The head of a robot is fixed, and stands on a short neck above the chest. Heights are from the top of the neck plate.
- The neck plate has four holes for M5 screws on a 28 mm circle and a 16 mm hole in the middle.
- The head's underside lies at 56 mm, with the same hole pattern.
- The screws are put in from below and run through neck and head into nuts inside the head.
- The chest shell comes up round the neck to 26 mm, with an opening 44 mm across. Dirt and dropped screws must not fall in.
- The head weighs about 2 kg and carries cameras, so it must not shake.
- 5 a year; in view.

Four long screws clamp plate, neck and head into one stack, so the neck itself is only a stiff spacer with square ends. I turn it from 6061 and paint it black.

The post is 40 mm thick and 56 mm high, and passes the shell's opening with about 2 mm all round. The screw holes of 5.5 mm leave 3.25 mm to the outside and as much to the 16 mm bore, which carries on the plate's hole.

A disc 98 mm across and 6 mm thick is turned on the same piece, from 27 to 33 mm up. It hangs 1 mm above the shell and overlaps the opening by 27 mm all round, so nothing falls in.

The part in FreeCAD (millimetres):

```python
"""Neck."""

import math
import FreeCAD as App
import Part
from FreeCAD import Vector


def polar(r, angle):
    return r * math.cos(math.radians(angle)), r * math.sin(math.radians(angle))


def circle_of(d, count, start=0):
    return [polar(d / 2, start + k * 360 / count) for k in range(count)]


CLEAR = {3: 3.4, 4: 4.5, 5: 5.5, 6: 6.6, 8: 9, 10: 11}
LEAD_IN = 0.5
NECK_D = 40
NECK_HEIGHT = 56
NECK_BOLTS = circle_of(28, 4, 45)


def holes(d, points, start=-200, end=200):
    return [Part.makeCylinder(d / 2, end - start, Vector(x, y, start)) for x, y in points]


# The shaft, with a lead-in at both ends
shaft = Part.makeCylinder(NECK_D / 2, NECK_HEIGHT)
shaft = shaft.makeChamfer(LEAD_IN, [e for e in shaft.Edges if isinstance(e.Curve, Part.Circle)])

flange = Part.makeCylinder(98 / 2, 33 - 27, Vector(0, 0, 27))

neck = shaft.fuse(flange).removeSplitter()
for hole in holes(16, [(0, 0)]) + holes(CLEAR[5], NECK_BOLTS):
    neck = neck.cut(hole)

result = neck.removeSplitter()
Part.show(result)
```
